This cap closes the rod end of an air cylinder, guides the rod and lets the air in. Datum: outer face and axis.

- Barrel: face at 11.5 mm, bore 25 mm, M2.5 threads 9 mm deep at x ±6, y ±15.75 mm. Screws are M2.5 × 16, heads 4.5 mm across, not proud.
- Joint seal: O-ring 25 × 1.
- Rod: 10 mm, in a press-in bush 10 × 12 × 8. Its seal with wiper needs a groove 15 mm across and 3.4 mm wide, behind a 12.6 mm mouth 0.8 mm deep.
- Piston: its pads stop at 13 mm, between diameters 14 and 18 mm. Air must enter outside them.
- Mounting: M5 threads at x ±13, y ±13 mm, or M4 socket screws right through, heads sunk.
- M5 air fitting on the +y side.
- Switches 6.3 × 3.2 mm, inner edges R1, slide past on both x sides, up to 4.3 mm below the barrel's 37.5 mm square.

The air pushes with 520 N, or 780 N at proof. 3,000 a year.

I mill it from 6063-T6 and anodise it. Spigot and bush seat decide whether the rod runs true to the bore, so they are cut in one set-up, with the O-ring groove.

The axial room is just enough: mouth 0.8, seal groove 3.4, a shoulder 0.8 and the bush 8 make 13 mm. The shoulder, open to 10.6 mm, stops the bush short of the seal.

The spigot is 24.92 mm across. The groove round it is 0.75 mm deep, which squeezes the 1 mm cord by a quarter. The port lies 6.5 mm from the outer face, and a 2 mm airway drilled 10.5 mm off the axis joins it to the bore, 0.5 mm outside the pads.

Screw heads sink into pockets 3 mm deep. Closed pockets would leave a 0.2 mm skin at the edge, so they run out through it. Troughs 6.6 mm wide and 4.5 mm deep pass the switches; they leave 0.45 mm beside the O-ring groove, the thinnest wall here.

The part in CadQuery (millimetres):

```python
"""Front cap."""

import math
import cadquery as cq

BORE = 25
BODY = 37.5  # square
CORNER_R = 5
EDGE = 0.3  # broken edges
POINT = 140  # drills' point angle
MOUNT_SQUARE = 26
MOUNT_THREAD = 5
MOUNT_SINK_D = 7.5
MOUNT_SINK_DEPTH = 4.5  # takes an M4 socket head
TROUGH_WIDTH, TROUGH_DEPTH, TROUGH_R = 6.6, 4.5, 1
SLOT_R = 0.4  # at the troughs' mouths
CAP = 11.5
SPIGOT_D, SPIGOT = BORE - 0.08, 1.5
CAP_HEIGHT = CAP + SPIGOT
GLAND_WIDTH, GLAND_DEPTH = 1.3, 0.75  # the O-ring groove, its width taken from the bore's edge: a quarter squeezed
PORT_THREAD, PORT_CORE, PORT_SINK = 5, 4.2, 5.4  # M5 x 0.8 air port
PORT_FROM_END = 6.5
PORT_TAPPED, PORT_DRILLED = 6, 9.5  # the drilling runs just past the airway
AIRWAY_D, AIRWAY_OFFSET = 2, 10.5  # from the port into the bore, outside the piston's pads
SCREW_CLEAR = 2.9
SCREW_SPAN_X, SCREW_SPAN_Y = 12, 31.5
POCKET_WIDTH, POCKET_DEPTH = 5.6, 3
LEAD_ANGLE = 30
LEAD_SLOPE = math.tan(math.radians(LEAD_ANGLE))
MOUTH_D, MOUTH_LENGTH = 12.6, 0.8
ROD_SEAL_D = 15
ROD_SEAL_GROOVE = 3.4
BUSH_D, BUSH_LENGTH, BUSH_LEAD = 12, 8, 0.8  # ISO 3547 wrapped bush in an H7 seat with a lead-in
SHOULDER_D = 10.6  # stops the bush short of the seal
MOUNTS = [(x * MOUNT_SQUARE / 2, y * MOUNT_SQUARE / 2) for x, y in ((1, 1), (-1, 1), (-1, -1), (1, -1))]
SCREWS = [(x * SCREW_SPAN_X / 2, y * SCREW_SPAN_Y / 2) for x, y in ((1, 1), (-1, 1), (-1, -1), (1, -1))]


def point_length(d):
    return d / 2 / math.tan(math.radians(POINT / 2))


def blind_hole(core, drilled, thread=0, tapped=0, sink=0):
    """A drilled hole down from z = 0, with its thread and countersink if it has them."""
    if thread:
        top = [(sink / 2, 0), (thread / 2, (thread - sink) / 2), (thread / 2, -tapped), (core / 2, -tapped)]
    else:
        top = [(core / 2, 0)]
    return (
        cq.Workplane("XZ")
        .polyline([(0, 0), *top, (core / 2, -drilled), (0, -drilled - point_length(core))])
        .close()
        .revolve(360, (0, 0), (0, 1))
    )


def body():
    return cq.Workplane("XY").rect(BODY, BODY).extrude(CAP).edges("|Z").fillet(CORNER_R)


def cap_section():
    troughs = (
        cq.Workplane("XY")
        .pushPoints([(-BODY / 2, 0), (BODY / 2, 0)])
        .rect(2 * TROUGH_DEPTH, TROUGH_WIDTH)
        .extrude(CAP)
        .edges("|Z")
        .fillet(TROUGH_R)
    )
    return (
        body()
        .cut(troughs)
        .edges("|Z")
        .filter(lambda e: abs(e.Center().y) < TROUGH_WIDTH and abs(e.Center().x) > BODY / 2 - 0.01)
        .fillet(SLOT_R)
    )


def plain_cap():
    """The cap without its rod bore and airway: outer face on z = 0, spigot up, port toward +y."""
    cap = body().faces("<Z").edges().chamfer(EDGE)
    cap = cap.intersect(cap_section())  # the sensor troughs

    # O-ring groove, and the spigot inside it
    gland = cq.Workplane("XY", origin=(0, 0, CAP - GLAND_DEPTH))
    cap = cap.cut(gland.circle(BORE / 2 + GLAND_WIDTH).extrude(GLAND_DEPTH))
    cap = cap.union(gland.circle(SPIGOT_D / 2).extrude(GLAND_DEPTH + SPIGOT))
    cap = cap.faces(">Z").edges().chamfer(EDGE)

    cap = (
        cap.faces("<Z")
        .workplane(origin=(0, 0, 0))
        .pushPoints(MOUNTS)
        .cboreHole(MOUNT_THREAD, MOUNT_SINK_D, MOUNT_SINK_DEPTH)
        .pushPoints(SCREWS)
        .hole(SCREW_CLEAR)
    )

    # the screws' pockets run out through the edge
    pockets = (
        cq.Workplane("XY")
        .rarray(SCREW_SPAN_X, BODY, 2, 2)
        .slot2D(BODY - SCREW_SPAN_Y + POCKET_WIDTH, POCKET_WIDTH, 90)
        .extrude(POCKET_DEPTH)
    )
    port = (
        blind_hole(PORT_CORE, PORT_DRILLED, PORT_THREAD, PORT_TAPPED, PORT_SINK)
        .rotate((0, 0, 0), (1, 0, 0), -90)
        .translate((0, BODY / 2, PORT_FROM_END))
    )
    return cap.cut(pockets).cut(port)


rod_bore = (
    cq.Workplane("XZ")
    .polyline(
        [
            (0, 0),
            (MOUTH_D / 2 + EDGE, 0),  # the seal is folded in over it
            (MOUTH_D / 2, EDGE),
            (MOUTH_D / 2, MOUTH_LENGTH),
            (ROD_SEAL_D / 2, MOUTH_LENGTH),
            (ROD_SEAL_D / 2, MOUTH_LENGTH + ROD_SEAL_GROOVE),
            (SHOULDER_D / 2, MOUTH_LENGTH + ROD_SEAL_GROOVE),
            (SHOULDER_D / 2, CAP_HEIGHT - BUSH_LENGTH),
            (BUSH_D / 2, CAP_HEIGHT - BUSH_LENGTH),
            (BUSH_D / 2, CAP_HEIGHT - BUSH_LEAD),
            (BUSH_D / 2 + BUSH_LEAD * LEAD_SLOPE, CAP_HEIGHT),
            (0, CAP_HEIGHT),
        ]
    )
    .close()
    .revolve(360, (0, 0), (0, 1))
)
airway = blind_hole(AIRWAY_D, CAP_HEIGHT - PORT_FROM_END).translate((0, AIRWAY_OFFSET, CAP_HEIGHT))

result = plain_cap().cut(rod_bore).cut(airway)
```
